The turning axis of a palletizing robot starts with one gear pair, and this is the small gear on the motor's shaft. Distances are in front of the motor's flange face.

- Mating wheel: 108 teeth, module 2.5, 15.4° helix, left-hand, 24 wide, from 39 to 63; shaft centres 175 apart; ratio 4 to 1
- Shaft: 28 mm, from a shoulder at 10 to its tip at 62; key 8 × 7 × 40; an M8 screw with a 40 mm washer holds the gear
- The motor is lowered with the gear on it, through an 88 mm hole and straight into mesh
- 26 N m continuous, 65 N m briefly, 3,900 rpm, both ways, in oil
- Little backlash
- 800 a year

A ratio of 4 gives 27 teeth, right-handed, on a 70 mm pitch circle. The tooth force is 2 × 65 / 0.070 = 1.9 kN at peak. The pitch line runs at 14 m/s, so accuracy matters as much as strength.

Case-hardened teeth would have to be ground after they distort. I use 42CrMo4 that is quenched and tempered first, grind the bore, and hob the teeth last on that bore. No heat follows. Each tooth is thinned for 0.05 mm of backlash.

The teeth are 26 wide and overlap the wheel by 1 mm at each end. The tip circle of 75 passes the 88 mm hole with 6.5 mm to spare, and 2.5 mm chamfers on the tooth ends help them find their mesh. Behind the teeth a 46 mm hub reaches the shaft's shoulder, with at least 5 mm of steel over the keyway.

The model, in CadQuery:

```python
"""Pinion."""

import math
import cadquery as cq

LEAD_IN = 0.8


def polar(radius, angle):
    return radius * math.cos(math.radians(angle)), radius * math.sin(math.radians(angle))


SHAFT_DIAMETER, SHOULDER, SHAFT_TIP = 28, -10, -62
KEY_WIDTH, KEY_HEIGHT = 8, 7  # DIN 6885
MODULE, PINION_TEETH, WHEEL_TEETH, GEAR_CENTRES = 2.5, 27, 108, 175  # the helical first stage of axis 1
KEYWAY_TOP = SHAFT_DIAMETER / 2 - 4 + KEY_HEIGHT + 0.3

BACKLASH, GEAR_WIDTH, TOOTH_LEAD = 0.05, 24, 2.5  # the backlash is each gear's
HELIX = math.degrees(math.acos(MODULE * (PINION_TEETH + WHEEL_TEETH) / 2 / GEAR_CENTRES))  # right-handed on the pinion
PINION_END = SHAFT_TIP - 2
HUB = 46


def pitch_circle(teeth):
    return 2 * GEAR_CENTRES * teeth / (PINION_TEETH + WHEEL_TEETH)


def tip_circle(teeth):
    return pitch_circle(teeth) + 2 * MODULE


def gear_outline(teeth):
    """The section across the axis of helical involute teeth of 20 degrees, the first on +x."""
    pitch, slant = pitch_circle(teeth) / 2, math.cos(math.radians(HELIX))
    base = pitch * math.cos(math.atan(math.tan(math.radians(20)) / slant))
    root, tip = pitch - 1.25 * MODULE, pitch + MODULE
    middle = (base + tip) / 2 - 0.3

    def involute(r):
        a = math.acos(min(base / r, 1))
        return math.tan(a) - a

    def half(r):
        return math.degrees(math.pi / 2 / teeth - BACKLASH / 2 / pitch + involute(pitch) - involute(r))

    section = cq.Workplane("XY")
    for k in range(teeth):
        rising, falling = ([polar(r, 360 * k / teeth + way * half(r)) for r in (root, base, middle, tip)] for way in (-1, 1))
        section = section.lineTo(*rising[0]) if k else section.moveTo(*rising[0])
        section = (
            section.lineTo(*rising[1])
            .threePointArc(rising[2], rising[3])
            .lineTo(*falling[3])
            .threePointArc(falling[2], falling[1])
            .lineTo(*falling[0])
        )
    return section.close().val()


def helical_teeth(teeth, helix, z, width):
    twist = math.degrees(2 * width * math.tan(math.radians(helix)) / pitch_circle(teeth))
    section = gear_outline(teeth)
    sections = [section.moved(cq.Location((0, 0, z + part * width), (0, 0, 1), (part - 0.5) * twist)) for part in (0, 0.5, 1)]
    return cq.Workplane(obj=cq.Solid.makeLoft(sections))


def tooth_lead(teeth, z, way):
    """Chamfers the teeth's ends, so that they find their mesh as the motor goes in."""
    tip = tip_circle(teeth) / 2
    return (
        cq.Workplane("XZ")
        .polyline([(tip - TOOTH_LEAD, z), (tip + 1, z), (tip + 1, z + way * (TOOTH_LEAD + 1))])
        .close()
        .revolve(360, (0, 0), (0, 1))
    )


hub = (
    cq.Workplane("XZ")
    .polyline([
        (SHAFT_DIAMETER / 2, PINION_END),
        (HUB / 2, PINION_END),
        (HUB / 2, SHOULDER - LEAD_IN),
        (HUB / 2 - LEAD_IN, SHOULDER),
        (SHAFT_DIAMETER / 2 + LEAD_IN, SHOULDER),
        (SHAFT_DIAMETER / 2, SHOULDER - LEAD_IN),
    ])
    .close()
    .revolve(360, (0, 0), (0, 1))
)

bore = cq.Workplane("XY", origin=(0, 0, PINION_END)).circle(SHAFT_DIAMETER / 2).extrude(SHOULDER - PINION_END)
keyway = (
    cq.Workplane("XY", origin=(0, 0, PINION_END))
    .center(KEYWAY_TOP / 2, 0)
    .rect(KEYWAY_TOP, KEY_WIDTH)
    .extrude(SHOULDER - PINION_END)
)

pinion = (
    helical_teeth(PINION_TEETH, HELIX, PINION_END, GEAR_WIDTH + 2)
    .cut(tooth_lead(PINION_TEETH, PINION_END, 1))
    .cut(tooth_lead(PINION_TEETH, PINION_END + GEAR_WIDTH + 2, -1))
    .union(hub)
    .cut(bore)
    .cut(keyway)
)

result = pinion
```
